This shell closes the hull of a folding camera quadcopter from above; 200,000 a year. Datum: z from the ground, y 0 midships, nose toward -y; mm.

- Lower shell: seam z 44. Post tops z 46.2, with sockets 0.9 deep: 4.15 wide at the arm pivots (±45.5, ±54), 3.85 at (±18, -66.5) and (±21.2, 56). 1.7 screws rise through them.
- Arms: 11 wide, top z 46, eye 14. From 27.5° off the cross axis they fold 120° inboard. Each lifts 0.7 N, 39 out.
- Sensor head at (0, -23): 30 collar on z 60.8; hooks catch at z 59.7, (±8, -19.6); sleeve bore 10.8×6 at y -25.7, round a socket 8.3×2.3×4.3, top z 67.8.
- Button: 7 across at (0, 8), flange top z 57.4.
- Nose lens: from z 45.6, 3.5 deep, barbs at (±13.2, -68). Lamp board: top z 52, y -64.
- Electronics below need air.

The shell holds the arms down as well as covering the hull, so deck and shoulders are one ABS injection moulding. Walls are 1 mm; the deck is 1.1 mm, because it leads the melt from the gate.

Each pivot boss is 3.7 mm in a 4.15 mm socket, so the two shells may shrink differently. The four inner bosses, 3.7 in 3.85 mm, do the locating. Crossed ribs end at z = 46.2, 0.2 mm above each eye. They help carry the arm's moment, only 0.7 x 39 = 27 N mm in flight. Blocks in the shoulders stop the arm at both ends of its swing.

The head sits on a floor 1.1 mm thick, slotted for its hooks. An off-centre tower holds the socket and lets the head go on one way only. A collar round the button's hole traps the flange. Ribs hold down the lamp board and catch the lens's barbs. Slots in the deck let warm air out.

The model, in build123d:

```python
"""Top shell."""

import functools
import math
from build123d import *

WALL = 1.0
DECK = 1.1  # the top shell's deck leads the melt from the gate
CORNER = 0.5
SEAM = 44
HULL = [(-81, 27, 49.5, 9, 49.5, 49.6, 21), (-71, 28.5, 54.6, 10, 53.8, 53.9, 22), (-61, 30, 55.8, 11, 56.6, 57, 23.5), (-51, 31, 56, 12, 58.8, 59.4, 24),
        (-41, 31, 56.2, 13.5, 60.8, 61.4, 24), (-31, 30.2, 56.6, 15, 61.8, 62.3, 23.8), (-21, 28.8, 57, 16, 62.1, 62.6, 23.2), (-11, 27, 56.5, 15.5, 61.8, 62.3, 22),
        (-1, 24.3, 54, 14, 61.1, 61.6, 20.3), (9, 23.4, 53, 13, 60.4, 60.9, 19), (19, 23.4, 52.8, 13, 59.8, 60.3, 17.6), (29, 25.5, 52.5, 13.5, 59.2, 59.7, 17),
        (39, 30.5, 52.5, 14.5, 58.5, 59.1, 17), (49, 32, 52.5, 15, 57.6, 58.3, 17), (59, 29.5, 51.5, 15, 56, 56.8, 17), (69, 25, 49, 14, 52.5, 53, 17)]
TUMBLEHOME = 2.2  # how far the flank leans in above the seam
NOSE_Y, TAIL_Y, END_DRAFT, END_RADIUS = -78, 67, 5, 8
ENDS = [(-12, NOSE_Y), (12, NOSE_Y), (26, -72), (40, -50), (40, 44), (28, 60), (16, TAIL_Y), (-16, TAIL_Y), (-28, 60), (-40, 44), (-40, -50), (-26, -72)]
VENTS = [[(16.2, 39), (20.2, 38.4), (19.6, 50), (15.6, 50.5)], [(16.8, 31), (22.4, 31.6), (23, 35.6), (16.8, 35.6)], [(18.2, -19.2), (25, -22.8), (25, -20.2), (18.2, -17)]]
TAIL_SLOTS = [(x, 55) for x in (-5.5, 0, 5.5)]
LENS_SILL, LENS_BROW, LENS_DEPTH, BROW_DEPTH = 45.6, 49.8, 3.5, 2.2  # heights of the nose lens, and how far it reaches back
LENS_PEGS = [(13.2, -72.2), (-13.2, -72.2)]
LENS_CATCH = -68
PIVOT_X = 45.5
PIVOT_Y = 54
SWEEP = 27.5
FOLD = 120
CORNERS = {"front left": (1, -1), "front right": (-1, -1), "rear left": (1, 1), "rear right": (-1, 1)}
SHOULDER = [(-21, -9.3), (3.5, -8.5), (7.9, -5), (7.9, 5), (3.5, 8.5), (-13, 10.3), (-38, 13.5)]
SHOULDER_TOP = 51.2
ARM_HALF = 5.5
ARM_RIM = 41
ARM_TOP = 46
ARM_PLAY = 0.2
POST_TOP = 46.2
SHELL_POSTS = [(18, -66.5), (-18, -66.5), (21.2, 56), (-21.2, 56)]
HEAD_Y = -23
HEAD_SEAT = 60.8
HEAD_COLLAR_D = 30
HEADER_Y = -2.7
SOCKET_HEIGHT = 4.3
TOWER_TOP, TOWER_CHAMFER = 67.8, 0.6
HOOK_X = 8.05
HOOK_Y = 3.4
HOOK_HALF = 2
HOOK_CATCH = HEAD_SEAT - 1.1
SEAT_WINDOWS = [[(-4.6, 2), (4.6, 2), (4.6, 12), (-4.6, 12)], [(-6, -12), (6, -12), (9, -7.4), (-9, -7.4)]]  # they lighten the seat, under the collar
BUTTON_Y = 8
BUTTON_D = 7
BUTTON_GUIDE = 57.5
NOSE_BOARD = (-14.5, 14.5, 45.5, 52)
NOSE_BOARD_Y = -64
NOSE_PILLAR_X = 5
PILOT = {1.7: 1.35, 1.4: 1.1}


def lean(height, angle=1.0):
    """How far a drafted wall moves over a height."""
    return abs(height) * math.tan(math.radians(angle))


def polar(radius, angle, centre=(0, 0)):
    return centre[0] + radius * math.cos(math.radians(angle)), centre[1] + radius * math.sin(math.radians(angle))


def rect(x0, x1, y0, y1):
    (x0, x1), (y0, y1) = sorted((x0, x1)), sorted((y0, y1))
    return [(x0, y0), (x1, y0), (x1, y1), (x0, y1)]


def flipped(points):
    return [(-x, y) for x, y in points[::-1]]


def inset(points, by):
    """An anticlockwise outline moved inward, by one size or by one for each side."""
    by = by if isinstance(by, list) else [by] * len(points)
    moved = []
    for k, (x, y) in enumerate(points):
        u, v = (Vector(x, y) - Vector(points[k - 1])).normalized(), (Vector(points[(k + 1) % len(points)]) - Vector(x, y)).normalized()
        turn, p, q = u.cross(v).Z, by[k - 1], by[k]
        moved.append((x - u.Y * p, y + u.X * p) if abs(turn) < 1e-6 else (x + (p * v.X - q * u.X) / turn, y + (p * v.Y - q * u.Y) / turn))
    return moved


def stack(points, levels, radius=0.0, plane=Plane.XY):
    """A drafted solid on an outline. Levels are (height, inset); radius rounds the corners."""
    with BuildPart() as body:
        for z, by in levels:
            with BuildSketch(plane.offset(z)) as level:
                Polygon(*inset(points, by), align=None)
                if radius:
                    fillet(level.vertices(), max(radius - (min(by) if isinstance(by, list) else by), 0.3))
        loft(ruled=True)
    return body.part


def rib(points, root, tip, angle=0.6, radius=0.0, plane=Plane.XY):
    """A rib or pocket with this outline at its tip, wider toward its root."""
    return stack(points, sorted([(root, -lean(tip - root, angle)), (tip, 0)]), radius, plane)


def slab(points, z0, z1, radius=0.0, plane=Plane.XY):
    with BuildPart() as body:
        with BuildSketch(plane.offset(z0)) as outline:
            Polygon(*points, align=None)
            if radius:
                fillet(outline.vertices(), radius)
        extrude(amount=z1 - z0, dir=plane.z_dir)
    return body.part


def turned(profile, at=(0, 0, 0), axis=(0, 0, 1)):
    """A solid of revolution from (radius, height) corners."""
    with BuildPart() as body:
        with BuildSketch(Plane.XZ):
            Polygon(*profile, align=None)
        revolve(axis=Axis.Z)
    return Plane(Vector(at), z_dir=axis).location * body.part


def rod(levels, at=(0, 0, 0), axis=(0, 0, 1)):
    """A full round solid from (diameter, height) steps."""
    return turned([(0, levels[0][1]), *[(d / 2, z) for d, z in levels], (0, levels[-1][1])], at, axis)


def boss(d, root, tip, at=(0, 0, 0), axis=(0, 0, 1), angle=0.6):
    """A round boss or core pin of diameter d at its tip, wider toward its root."""
    return rod([(d + 2 * lean(tip - root, angle), root), (d, tip)], at, axis)


def edges_at(shape, *heights):
    return [edge for z in heights for edge in shape.edges() if all(abs(edge.position_at(t).Z - z) < 0.001 for t in (0, 0.3, 0.6, 1))]


def eased(room, *heights, radius=CORNER):
    """A room with its corners rounded at these heights."""
    with BuildPart() as body:
        add(room)
        fillet(edges_at(body, *heights), radius)
    return body.part


def rooted(feature, floor, way=1):
    """A rib or boss that stands (1) or hangs (-1) on a flat wall, with its root rounded."""
    box = feature.bounding_box()
    with BuildPart() as body:
        add(slab(rect(box.min.X - 1, box.max.X + 1, box.min.Y - 1, box.max.Y + 1), *sorted((floor, floor - way * 0.3))))
        rim = body.edges()
        add(feature)
        fillet([edge for edge in edges_at(body, floor) if edge not in rim], CORNER)
    return body.part


def pilot(size, mouth, floor, at, axis=(0, 0, 1)):
    """The pilot hole of a thread-forming screw, with its lead-in."""
    way = math.copysign(0.3, floor - mouth)
    return rod([(PILOT[size] + 0.5, mouth - way), (PILOT[size] + 0.5, mouth), (PILOT[size], mouth + way), (PILOT[size] - 2 * lean(floor - mouth - way, 0.55), floor)], at, axis)


def pivot(sx, sy):
    """The frame of the open arm at that corner."""
    return Location((sx * PIVOT_X, sy * PIVOT_Y, 0), (0, 0, sx * sy * SWEEP + (0 if sx > 0 else 180)))


def hand(sx, sy):
    """1 where the arm folds and the rotor turns anticlockwise, else -1."""
    return -sx * sy


def at_pivots(*shapes):
    return [pivot(*c) * (s if hand(*c) > 0 else s.mirror(Plane.XZ)) for s in shapes for c in CORNERS.values()]


PIVOTS = [(sx * PIVOT_X, sy * PIVOT_Y) for sx, sy in CORNERS.values()]


def hull(rows, shares, wall):
    """A smooth body along y. A row is y and the corners of half a section, from the seam to the centre line."""
    sections = []
    for k, (y, corners) in enumerate(rows):
        (y0, before), (y1, after) = rows[max(k - 1, 0)], rows[min(k + 1, len(rows) - 1)]
        walls = []
        for i in range(len(corners) - 1):
            way = (Vector(corners[i + 1]) - Vector(corners[i])).normalized()
            slope = max(abs((Vector(after[j]) - Vector(before[j])).cross(way).Z) for j in (i, i + 1)) / (y1 - y0)
            walls.append(wall * math.hypot(1, slope))
        half = [Vector(p) for p in inset(corners + flipped(corners[:-1]), walls + walls[::-1] + [0])[:len(corners)]]
        poles = [half[0]]
        for a, b, parts in zip(half, half[1:], shares):
            poles += [a + (b - a) * t for t in parts] + [b]
        poles = [(p.X, y, p.Y) for p in poles] + [(-p.X, y, p.Y) for p in poles[-2::-1]]
        curve = Edge.make_bspline(poles, [0] * 3 + list(range(len(poles) - 2)) + [len(poles) - 3] * 3, 3)
        sections.append(Wire([curve, Edge.make_line(poles[-1], poles[0])]))
    return Solid.make_loft(sections)


@functools.cache
def back_loft(wall=0.0):
    drop = wall * (DECK / WALL - 1)
    rows = [(y, [(w + TUMBLEHOME * 3 / (flank - SEAM), SEAM - 3), (w - TUMBLEHOME, flank), (deck, edge - drop), (0, crown - drop)]) for y, w, flank, deck, edge, crown, _ in HULL]
    return hull(rows, [(0.35, 0.75), (0.22, 0.85), (0.2,)], wall)


def end_walls(wall, foot=SEAM - 2):
    """Nose and tail of the top shell, seen from above."""
    return stack(ENDS, [(foot, wall - lean(SEAM - foot, END_DRAFT)), (70, wall + lean(70 - SEAM, END_DRAFT))], END_RADIUS)


def upper_shoulder(wall=0.0):
    foot, crease, top = SEAM - 2 * bool(wall), 48 - 0.3 * wall, SHOULDER_TOP - wall
    shoulder = stack(SHOULDER, [(foot, wall - lean(SEAM - foot, 5)), (crease, wall + 0.35), (top, 2.4 + 0.55 * wall)], 4 * bool(wall))
    return eased(shoulder, crease, top, radius=2 * CORNER) if wall else shoulder


@functools.cache
def back_body(wall=0.0):
    """The top shell's outside, or the room that lies this far inside it."""
    foot = SEAM - 2 * bool(wall)
    with BuildPart() as body:
        add(back_loft(wall))
        add(end_walls(wall, foot), mode=Mode.INTERSECT)
        add(at_pivots(upper_shoulder(wall)))
    return body.part


def arm_slot(side):
    """What the arm sweeps out of a shoulder; the slot's ends are the stops."""
    gap = ARM_HALF + 0.03
    folded = polar(gap, FOLD + 90)
    outline = [(0, -gap), (6.6, -gap), (7.6, -7.2), (20, -7.2), (20, 24), polar(24, FOLD, folded), folded]
    floor = ARM_TOP + ARM_PLAY if side > 0 else ARM_RIM - WALL - ARM_PLAY
    return rib(outline, SEAM - 6 * side, floor)


def arm_stops(side):
    """The blocks in a shoulder against which the open and the folded arm stand."""
    blocks = [(4.9, -5.5), (2.9, -6.9), (2.2, -10), (9, -10), (9, -5.5)], [(-10.6, 8.4), (-12, 11.5), (-15.2, 11.5), (-12.7, 7.3)]
    return [rib(block, SEAM + 9 * side, SEAM - 2 * side) for block in blocks]


EYE = [(11, -84), (31, -83), (23.6, -68), (11, -68)]


def nose_band(play, flare):
    """Two lamps and the brow between them. Flare is 1 for the notch in the shell and -1 for the lens, whose draft runs the other way."""
    top = 56
    spread = lambda z: play + (lean(top - z, 0.6) if flare > 0 else lean(z - LENS_SILL, 0.6) + lean(top - LENS_SILL, 0.6))
    behind = lambda depth: stack(ENDS, [(z, depth - spread(z)) for z in (LENS_SILL - 0.01, top + 0.01)], END_RADIUS)
    with BuildPart() as band:
        add([stack(side, [(z, spread(z)) for z in (LENS_SILL + play / 2, top)]) for side in (EYE, flipped(EYE))])
        add(behind(LENS_DEPTH), mode=Mode.SUBTRACT)
        add(rib(rect(-14, 14, -83, -69), top, LENS_BROW + play / 2) - behind(BROW_DEPTH))
    return band.part


def tower(half_x=5.3, half_y=2.9):
    return rect(-half_x, half_x, HEADER_Y - half_y, HEADER_Y + half_y)


def top_openings():
    """Everything that the cavity forms through the top shell's wall."""
    vents = [v for side in VENTS for v in (side, flipped(side))] + [rect(x - 1.2, x + 1.2, y - 1.5, y + 1.5) for x, y in TAIL_SLOTS]
    return [nose_band(0, 1), *[rib(v, 66, 50, 1, 0.8) for v in vents], boss(BUTTON_D + 0.4, 66, BUTTON_GUIDE + 0.5, (0, BUTTON_Y))]


head = Pos(0, HEAD_Y)
with BuildPart() as room:
    add(back_body(WALL))
    add(head * boss(HEAD_COLLAR_D + 2.4, 66, HOOK_CATCH, angle=20), mode=Mode.SUBTRACT)
    add(boss(BUTTON_D + 2.5, 66, BUTTON_GUIDE, (0, BUTTON_Y)), mode=Mode.SUBTRACT)
    # Screw bosses, whose ends enter the posts of the lower shell
    add([boss(3.7, 62, POST_TOP - 0.9, at) for at in SHELL_POSTS], mode=Mode.SUBTRACT)
    add(at_pivots(*arm_stops(1)), mode=Mode.SUBTRACT)
    add(at_pivots(arm_slot(1)))
    # The pivots' bosses with the ribs that hold down the arms' eyes, and ribs for the lens and the nose light board; the lens's barbs catch behind theirs
    spigot = rod([(3.3, POST_TOP - 0.9), (3.7, POST_TOP - 0.5), (3.7 + 2 * lean(52 - POST_TOP, 0.6), 52)])  # it leads in, and seats on the post's web
    cross = spigot + [Rot(0, 0, a) * rib(rect(-5.6, 5.6, -0.5, 0.5), 52, POST_TOP) for a in (45, 135)]
    add(at_pivots(rooted(cross, SHOULDER_TOP - WALL, -1)), mode=Mode.SUBTRACT)
    add([rib(rect(x - 0.6, x + 0.6, y - 0.3, LENS_CATCH), 58, LENS_SILL + 1.5) for x, y in LENS_PEGS], mode=Mode.SUBTRACT)
    add([rib(rect(x - 0.65, x + 0.65, NOSE_BOARD_Y - 2.5, NOSE_BOARD_Y + 1.5), 58, NOSE_BOARD[3] + 0.1) for x in (-NOSE_PILLAR_X, NOSE_PILLAR_X)], mode=Mode.SUBTRACT)
with BuildPart() as shell:
    add(back_body())
    add(room.part, mode=Mode.SUBTRACT)
    add(top_openings(), mode=Mode.SUBTRACT)
    add(rod([(BUTTON_D + 1.6, BUTTON_GUIDE - 0.1), (BUTTON_D + 0.4, BUTTON_GUIDE + 0.5)], (0, BUTTON_Y)), mode=Mode.SUBTRACT)
    # Seat of the head, with slots for its hooks, and the off-centre tower that keys it and holds its socket
    add(head * boss(HEAD_COLLAR_D + 0.1, 66, HEAD_SEAT, angle=2), mode=Mode.SUBTRACT)
    add([head * slab(rect(s * (HOOK_X - 1.8), s * (HOOK_X + 0.05), HOOK_Y - HOOK_HALF - 0.25, HOOK_Y + HOOK_HALF + 0.25), HOOK_CATCH - 1, HEAD_SEAT + 1) for s in (-1, 1)], mode=Mode.SUBTRACT)
    add([head * slab(window, HOOK_CATCH - 1, HEAD_SEAT + 1, 1.5) for window in SEAT_WINDOWS], mode=Mode.SUBTRACT)
    add(head * stack(tower(), [(HEAD_SEAT - 0.5, -lean(TOWER_TOP - HEAD_SEAT, 0.6)), (TOWER_TOP - TOWER_CHAMFER, 0), (TOWER_TOP, TOWER_CHAMFER)], 1))
    add(head * rib(tower(4.18, 1.18), TOWER_TOP + 1, TOWER_TOP - SOCKET_HEIGHT, 0.55), mode=Mode.SUBTRACT)
    # The way by which the lead's plug, 5.0 x 2.8, goes down through the tower
    add(head * stack(tower(3.4, 1.55), [(HEAD_SEAT - 3, -0.05), (HEAD_SEAT - WALL / 2, 0), (TOWER_TOP + 1, -0.08)]), mode=Mode.SUBTRACT)
    pivot_pilots = [pilot(1.7, POST_TOP - 0.9, SHOULDER_TOP - 1.2, at) for at in PIVOTS]
    add(pivot_pilots + [pilot(1.7, POST_TOP - 0.9, 53.7 if y < 0 else 52.8, (x, y)) for x, y in SHELL_POSTS], mode=Mode.SUBTRACT)

result = shell.part
```
